The lid of a pool cleaning robot needs lift, so that the machine stays upright under water down to 5 m. Two floats lie stacked on each side in a shut, flooded space between lid and liner; each must displace at least 50 cm³, and we need 160,000 a year. Take as datum the lid boss that locates the float, 7.2 mm across at its foot and slightly wider above: a second boss with a 12 mm wide ear reaches to 28 mm inboard of it, a third boss of 7.2 mm stands 80 mm behind and 34 mm inboard, a hinge fork begins 110 mm behind and reaches to 31 mm inboard, and a water duct runs 45 mm inboard. The front wall is 26 mm ahead, and the outer wall runs from 21 mm outboard at the front to 13 mm outboard at 111 mm behind. Over this length the space is at least 21 mm high, save within 6.5 mm of the outer wall.

Lift is volume, so I fill the free floor area and step the outline round the bosses. Closed-cell foam keeps the water out, and a flat pad can be die cut from 10 mm sheet with no mould.

The inboard edge stands 26 mm from the datum boss beside the ear, goes in to 40 mm between the second and third bosses, and steps back to 30 mm to pass the third boss and the fork. The outer edge slants with the wall. That gives about 57 cm² of area and 57 cm³ of volume, or 0.56 N of lift before the foam's own weight. This holds at the surface. At 5 m the water adds 0.5 bar, and a soft foam could shrink by up to a third, to 38 cm³. To keep 50 cm³ the pad may lose 12% at most, so the sheet must be a stiff closed-cell grade, such as cross-linked polyethylene of about 100 kg/m³, and a pad's volume must be measured at 0.5 bar before the sheet is ordered.

One 6.8 mm hole goes over the 7.2 mm boss and grips it, so the pads stay in the lid while the liner is fitted. Both faces are alike, so the same pad turned over serves the other side.

CAD program (CadQuery, mm):

```python
"""Float. x runs rearward, y outboard and z up; the datum boss stands at (155, 92)."""

import cadquery as cq

BOSS = {2.9: 6, 3.5: 7.2, 4.2: 8.4}
HINGE_Y = 52
HINGE_W = 4.4
LINER_SCREWS = [(155, 92), (155, 58), (235, 58), (295, HINGE_Y + HINGE_W / 2)]  # the last lies in the hinge's fork

# corners (x, y, radius)
FLOAT = [(134, 66, 6), (166, 66, 4), (166, 52, 4), (231, 52, 3), (231, 62, 3), (266, 62, 6), (266, 98, 8), (134, 106, 8)]
FLOAT_T, FLOAT_HOLE = 10, BOSS[3.5] - 0.4

pad = cq.Workplane("XY").polyline([(x, y) for x, y, r in FLOAT]).close().extrude(FLOAT_T)
for x, y, r in FLOAT:
    pad = pad.edges(cq.selectors.NearestToPointSelector((x, y, FLOAT_T / 2))).fillet(r)

pad = pad.faces(">Z").workplane(origin=(*LINER_SCREWS[0], 0)).hole(FLOAT_HOLE)

result = pad
```
